Needed: 100,000 a year of the moving part that locks a toy cab to its rear module and frees it with one push. Datum: x = 0 at the module's front plane, rearward positive; y from the middle, button side negative; z from the floor; mm.

- Cab: two slots at y −25.6 to −19.6 and 22.6 to 28.6, z 52.4 to 58.4, catching on their −y edge 2.5 ahead of the plane.
- Module front: 1.6 thick, with windows at y −25.4 to −17.5 and 17.5 to 28.6, z 52.4 to 58.4.
- Behind it: ribs at y −20.3 and 24 start at x 4.8, with forks 2.2 high at z 55.4, open as far back as x 16. A stop stands at y 34.
- Button: a notch at x 24.5 to 31.3, y −39.2 to −35.6, z 47.2 to 52.4, reached through a wall opening at x 17.5, y −39.4 to −32.2, z 47.4 to 58.4. It pushes 3 toward +y.
- Return: a coil 4.6 across and 11 long, 3 to 6 N, backed by the rib at y −20.3.
- 90 N may pull cab from module.
- 5,000 couplings.

Both slots catch on the same side, so one rigid piece can carry two hooks and free them together. Acetal suits it: it slides on the body's plastic for thousands of couplings with little wear. It is injection moulded flat.

The hooks are 2.6 by 5.6 mm, stand out 5.3 mm and have 1.5 mm barbs; the 3 mm stroke clears those. At 45 N per hook, bending and tension at the root add up to about 18 MPa.

The bar behind the front wall is 2.8 mm thick. The button pushes on an arm some 25 mm behind it, which would twist a plain bar. A 1.8 mm web therefore stiffens the back and runs in the ribs' forks. A window in the web holds the spring on two nibs, so slider and spring go in as one. The arm ends in a lower tongue with a lead-in, which finds the button's notch blind. The bar's far end, at y 31, meets the stop after 3 mm.

The model, in build123d:

```python
"""Hook slider. Here the module's front plane is at x = -55.5, so x is the brief's less 55.5; y and z are the brief's."""

from functools import cache
from build123d import *

WALL = 1.6
DRAFT = 0.6  # degrees; upright walls lean by it
PLAY = 0.2  # between moulded pieces
BLEND = 0.4  # on small edges that show
OVER = 1  # how far a cut runs past the face that it opens
LEAD_IN = 0.3
FACE_X = -55.5
EDGE_R = 0.8
HOOK_Y, HOOK_W, HOOK_Z, HOOK_X = (-25.4, 22.8), 2.6, (52.6, 58.2), -60.8
BARB_X, BARB_H, BARB_LAND = -58.1, 1.5, 0.9
BUTTON_X = (-31, -24.2)
BAR_X, BAR_END_Y = (FACE_X + WALL + PLAY, -50.9), 31
WEB_X, WEB_T, WEB_KNEE_Y = (-46.9, -39.9), 1.8, -14  # behind the bar: its back at the far end, and at the arm
ARM_Y, ARM_Z, ARM_X = (-39, -35.8), (47.6, 52.1), -33
SPRING_LENGTH = 11
SPIGOT_D = 3.2
POCKET_D = 5
SLIDER_SPRING_X, SLIDER_SPRING_Y, SLIDER_SPRING_Z, NIBS = -44.8, -32, sum(HOOK_Z) / 2, (1.5, 4)
Z = Vector(0, 0, 1)


def at_x(x):
    """Sketch plane with coordinates (y, z)."""
    return Plane.YZ.offset(x)


def at_y(y):
    """Sketch plane with coordinates (x, z)."""
    return Plane.XZ.offset(-y)


def at_z(z):
    return Plane.XY.offset(z)


def grown(span, by):
    return min(span) - by, max(span) + by


def outline(plane, *corners):
    """A polygon; a corner is (u, v), or (u, v, radius) if it is rounded."""
    with BuildSketch(plane) as sketch:
        with BuildLine():
            Polyline(*(corner[:2] for corner in corners), close=True)
        make_face()
        for u, v, *radius in corners:
            if radius and radius[0]:
                fillet(sketch.vertices().sort_by_distance((u, v, 0))[0], radius[0])
    return sketch.sketch.face()


def oblong(plane, u, v, r=0):
    return outline(plane, (u[0], v[0], r), (u[1], v[0], r), (u[1], v[1], r), (u[0], v[1], r))


def drafted(face, way, length, angle=DRAFT):
    """The face extruded along way, narrowing by the angle."""
    solid = Solid.extrude(face, way * length)
    walls = [f for f in solid.faces() if abs(f.normal_at().dot(way)) < 0.5]
    return solid.draft(walls, Plane(face.center(), z_dir=way), angle) if angle else solid


def block(x, y, z, way=Z, angle=DRAFT, r=0):
    """A pad, rib or pocket that fills the three spans at its root and narrows along way."""
    plane, span, u, v = (at_x, x, y, z) if way.X else (at_y, y, x, z) if way.Y else (at_z, z, x, y)
    return drafted(oblong(plane(min(span) if sum(way) > 0 else max(span)), u, v, r), way, max(span) - min(span), angle)


@cache
def make_hook_slider():
    (front, back), middle, (near, far) = BAR_X, SLIDER_SPRING_Z, ARM_Y
    hooks = []
    for y in reversed(HOOK_Y):
        hooks += [(front, y + HOOK_W), (HOOK_X, y + HOOK_W, EDGE_R - PLAY), (HOOK_X, y - PLAY, EDGE_R),
                  (BARB_X - BARB_LAND, y - BARB_H, EDGE_R), (BARB_X, y - BARB_H), (BARB_X, y), (front, y)]
    plan = outline(at_z(middle), (back, BAR_END_Y), (front, BAR_END_Y, BLEND), *hooks, (front, near, OVER), (ARM_X, near), (ARM_X, far), (back, far, OVER))
    with BuildPart() as slider:
        for way in (Z, -Z):
            add(drafted(plan, way, HOOK_Z[1] - middle))
        fillet([e for end in (0, -1) for e in slider.faces().sort_by(Axis.Z)[end].edges() if e.center().X < front - OVER], LEAD_IN)

        # A web keeps the bar straight under the button's offset push. Its window carries the spring on two nibs
        start, end = SLIDER_SPRING_Y, SLIDER_SPRING_Y + SPRING_LENGTH + PLAY
        with BuildPart():
            with BuildSketch(at_z(middle)):
                Polygon((back - OVER, far - OVER), (WEB_X[1], far - OVER), (WEB_X[1], WEB_KNEE_Y), (WEB_X[0], BAR_END_Y - OVER), (back - OVER, BAR_END_Y - OVER), align=None)
                with Locations((SLIDER_SPRING_X, (start + end) / 2)):
                    Rectangle(POCKET_D, end - start, mode=Mode.SUBTRACT)
                for y, length in zip((start, end), NIBS):
                    with Locations((SLIDER_SPRING_X, y)):
                        RectangleRounded(SPIGOT_D - 2 * PLAY, 2 * length, OVER)
            extrude(amount=WEB_T / 2, both=True)

        # Tongue for the button, with a lead-in
        with BuildPart() as tongue:
            add(block((WEB_X[0], BUTTON_X[1]), grown(ARM_Y, -PLAY / 4), (ARM_Z[0], HOOK_Z[0]), -Z))
            add(block((ARM_X, BUTTON_X[1] + OVER), grown(ARM_Y, OVER), (ARM_Z[1], HOOK_Z[1]), angle=0), mode=Mode.SUBTRACT)
            chamfer(tongue.faces().sort_by(Axis.X)[-1].edges().sort_by(Axis.Z)[1:], EDGE_R)
    return slider.part


result = make_hook_slider()
```
